Two 0.6 mm motor leads lie in a 1.3 mm channel along the back of a fan grille's rib, and something must shut them in, clear of the blades. The rib is 3.1 mm wide. Its back is flat from 10.2 mm to 27.5 mm from the fan's axis, slopes back at 45° to 31.9 mm, and is flat again to 33.6 mm, where the leads go behind a frame. On one side a lug, 0.9 mm wide and 1.6 mm long, stands 1.9 mm proud between 23.4 and 25 mm from the axis. The blade tips pass at 29.5 mm, 5.1 mm behind the first flat; at least 1 mm must stay free. The air is dry, the load only the leads' spring. Make 200,000 a year.

The slope beside the blade tips decides the thickness. Measured square to it, the tips pass 2.2 mm from the rib, so with 1 mm kept free the strip can be at most 1.2 mm thick. I make it 1.1 mm throughout.

It is an ABS moulding, bent to follow the rib's back: flat, 45° down, flat. ABS bonds well to a grille of the same plastic, and the two lands beside the channel, 0.9 mm each, give the glue its seat. At 3.1 mm it is as wide as the rib, so it takes no more of the air's way.

A notch in one edge, 0.1 mm larger than the lug on each side, sets the strip lengthwise while the glue cures. It also keeps it from being glued in the wrong place, where the bend would not seat. There are no undercuts. The gate goes at the inner end, away from the blade tips.

CAD program (CadQuery, mm):

```python
"""Wire cover. Shuts the lead channel from the motor's board to behind the frame."""

from math import radians, tan
import cadquery as cq

DRAFT = 0.6
WALL = 1.2
FIT = 0.1
WINDOW = 32.5
LIP = 12.8
WIDE_RIB = 3.1
CHANNEL = 1.3
RIB_BACK = 16
FLANGE = WINDOW + 1.1
LUG_Y = (-25, -23.4)
COVER_T, COVER_START, COVER_KNEE = 1.1, 10.2, 27.5


def tower(x0, x1, y0, y1, top):
    """A drafted block that stands on z = 0."""
    return (
        cq.Workplane("XY")
        .center((x0 + x1) / 2, (y0 + y1) / 2)
        .rect(x1 - x0, y1 - y0)
        .extrude(top, taper=DRAFT)
    )


def seat_line(drop=0):
    """The wire cover's seat, which runs along the wide rib and slopes down past the blade tips."""
    top, tail, knee = RIB_BACK - drop, LIP - WALL - drop, COVER_KNEE - drop * tan(radians(22.5))
    return [(-COVER_START, top), (-knee, top), (tail - top - knee, tail), (-FLANGE, tail)]


def lug(gap=0):
    """Locates the wire cover."""
    return (
        tower(-WIDE_RIB / 2 - gap, gap - CHANNEL / 2, -LUG_Y[1] - gap, gap - LUG_Y[0], 2)
        .rotate((0, 0, 0), (1, 0, 0), 180)
        .translate((0, 0, RIB_BACK + FIT))
    )


result = (
    cq.Workplane("YZ")
    .polyline(seat_line() + seat_line(COVER_T)[::-1])
    .close()
    .extrude(WIDE_RIB / 2, both=True)
    .cut(lug(FIT))
)
```
